Two thin platinum films measure gas flow inside a metal block. This part holds them in the stream and closes the port they enter by.

Datum: the block's top, on the port's axis; x runs downstream.
- Port: recess 24.2 mm across, 1.5 mm deep; step 22.2 mm across, down to 2.65 mm, for a 19 x 1.5 mm O-ring; then an 18 mm bore.
- Keyway: 4 mm wide, 1.5 mm deep, reaching x = 15.5 mm.
- Gas bore: 21 mm, its axis 17.25 mm down.
- A flat plate on the block holds the part down.
- Films: 2 x 0.25 mm, edge-on to the flow, at (-4, -3) and (3, 4), tips 22 mm down. Each has a 2.34 mm bead, 4.5 mm down, and leads going up.
- Poured epoxy fixes and seals the films against 10 bar from below.
- Film tips need protection in handling, and no wake may reach the films.
- Gas 0 to 60 °C; one film runs 20 K hotter.
- 3,000 a year.

PEEK insulates the leads, conducts little of the heater's warmth into the block and stays stiff well above 80 °C. The part is injection-moulded, with slides for the stem and foot.

A 24 mm collar, 1.5 mm thick, fills the recess and squeezes the O-ring to 1.15 mm. Its 3.8 mm key fits the keyway one way only, which sets the films edge-on.

The films pass through 2.4 mm holes into a cup 4.5 mm deep. The cup widens from 13.6 mm at the mouth to 14.9 mm at the bottom, so gas pressure wedges the epoxy tighter. If gas got under all of it, the push would be 1 N/mm² × 174 mm² = 174 N. A straight core cannot form this undercut, so it is milled afterwards.

An elliptical stem, 6 mm along the flow and 2.4 mm across, carries a 13 mm foot just below the film tips. Its slightly conical top leaves 0.3 mm under their inner corners, with the top of its rim 22.4 mm down. A foot 0.3 mm higher would leave less than 0.01 mm, which moulding scatter uses up, so the brittle films could bear on the foot and the hot one lose heat into it. The foot's lower edge still clears the wall of the gas bore by over 1.2 mm. The films stand 1.7 and 2.7 mm to either side of the stem, out of its wake.

CAD program (FreeCAD, mm):

```python
"""Sensor carrier."""

from math import radians, tan

import FreeCAD as App
import Part
from FreeCAD import Vector

COLLAR_D = 24
COLLAR_T = 1.5
PLUG_D, PLUG_L, KEY_W, KEY_AT = 17.8, 6, 4, 13.5
CUP_D = 13.6
CUP_DEPTH = 4.5
CUP_ANGLE = 82
STEM, STEM_END, GUARD_D, GUARD_T, ROOT_R = (6, 2.4), 22.3, 13, 1.5, 0.5  # keeps the guard 0.3 clear of the film tips, 22 down
FILMS = [(-4, -3), (3, 4)]  # gas temperature and heater, on either side of the stem and clear of each other's wake
FILM_HOLE = 2.4


def half_section(points):
    """The half section of a round piece, from (diameter, z) corners."""
    corners = [Vector(d / 2, 0, z) for d, z in points]
    return Part.Face(Part.makePolygon(corners + corners[:1]))


def make_cup():
    return Part.makeCone(CUP_D / 2 + CUP_DEPTH / tan(radians(CUP_ANGLE)), CUP_D / 2, CUP_DEPTH, Vector(0, 0, -CUP_DEPTH))


def make_key():
    r = (KEY_W - 0.2) / 2  # the key sets the films edge-on to the flow
    a, b = Vector(0, -r, 0), Vector(KEY_AT, -r, 0)
    c, d = Vector(KEY_AT, r, 0), Vector(0, r, 0)
    outline = Part.Wire([
        Part.LineSegment(a, b).toShape(),
        Part.Arc(b, Vector(KEY_AT + r, 0, 0), c).toShape(),
        Part.LineSegment(c, d).toShape(),
        Part.LineSegment(d, a).toShape(),
    ])
    return Part.Face(outline).extrude(Vector(0, 0, -COLLAR_T))


def make_carrier_body():
    collar = Part.makeCylinder(COLLAR_D / 2, COLLAR_T, Vector(0, 0, -COLLAR_T))
    plug = turned([(STEM[1] / 2, -PLUG_L - 1), (PLUG_D - 0.2, -PLUG_L), (PLUG_D, 0)])

    # from inside the plug to inside the guard
    stem_top = -PLUG_L / 2
    ellipse = Part.Ellipse(Vector(0, 0, 0), STEM[0] / 2, STEM[1] / 2).toShape()
    ellipse.translate(Vector(0, 0, stem_top))
    stem = Part.Face(Part.Wire([ellipse])).extrude(Vector(0, 0, -STEM_END - GUARD_T / 2 - stem_top))

    guard = turned([
        (STEM[1] / 2, -STEM_END - GUARD_T - 0.3),
        (GUARD_D, -STEM_END - GUARD_T),
        (GUARD_D, -STEM_END - 0.1),
        (STEM[1] / 2, 0.15 - STEM_END),
    ])

    body = collar.multiFuse([make_key(), plug, stem, guard]).removeSplitter()
    # only the stem's two roots are free curves
    roots = [e for e in body.Edges if isinstance(e.Curve, Part.BSplineCurve)]
    return body.makeFillet(ROOT_R, roots)


def turned(profile):
    section = half_section([(0, profile[0][1]), *profile, (0, profile[-1][1])])
    return section.revolve(Vector(0, 0, 0), Vector(0, 0, 1), 360)


carrier = make_carrier_body().cut(make_cup())
for x, y in FILMS:
    carrier = carrier.cut(Part.makeCylinder(FILM_HOLE / 2, PLUG_L + 2, Vector(x, y, -PLUG_L - 2)))

result = carrier
Part.show(result)
```
